A small rotor must run smoothly at 5,000 r/min, and each of its ends needs metal that can be taken away to correct it, up to 0.4 g mm an end. The same piece holds the rotor's core and magnets in place lengthwise.

The core sits on a knurled part of the shaft, 10.06 mm across the knurl, which runs 1.5 mm past the core at each end. One end is backed by a shaft collar 12 mm across. The magnets lie from 14.4 to 18.6 mm diameter, flush with the core at one end and 0.3 mm short of it at the other, and must not lose field through whatever touches them. The stator bore is 20 mm. Two go in a motor, 40,000 a year.

The ring touches the magnets' ends or nearly does, so steel is out: it would lead their field round the end instead of across the gap. Brass is non-magnetic, heavy and quick to turn from bar.

It is a plain ring, 18 mm outside, 10 mm bore and 1.5 mm thick. The outside covers most of each magnet's end and stays 1 mm clear of the stator. The bore grips the knurl with 0.06 mm of interference, over the 0.9 mm between its chamfers.

A 2 mm hole drilled 1 mm deep at 7.5 mm radius with a flat-ended cutter removes 0.027 g, or 0.2 g mm, and leaves a floor of 0.5 mm. Three side by side at 30° correct about 0.5 g mm, and they clear the 12 mm collar. A common 118° drill must stop with its point at 1 mm: at full width to that depth, its point would reach 0.6 mm further, through the ring toward the magnet. Three such holes correct only about 0.33 g mm, so it takes five at 30°, for about 0.45 g mm. Edges are chamfered 0.3 mm, which leads the ring onto the knurl. Both ends use the same piece.

CAD program (FreeCAD, mm):

```python
"""Balance ring. Holds the stack at each end, and is drilled when the rotor is balanced."""

import FreeCAD as App
import Part
from FreeCAD import Vector

LEAD_IN = 0.3
CORE_SEAT = 10
RING_D, RING_T = 18, 1.5  # balance rings


def plain_ring(outer, inner, height):
    ring = Part.makeCylinder(outer / 2, height)
    hole = Part.makeCylinder(inner / 2, height + 2, Vector(0, 0, -1))
    return ring.cut(hole)


ring = plain_ring(RING_D, CORE_SEAT, RING_T)
ring = ring.makeChamfer(LEAD_IN, [e for e in ring.Edges if isinstance(e.Curve, Part.Circle)])

result = ring
Part.show(result)
```
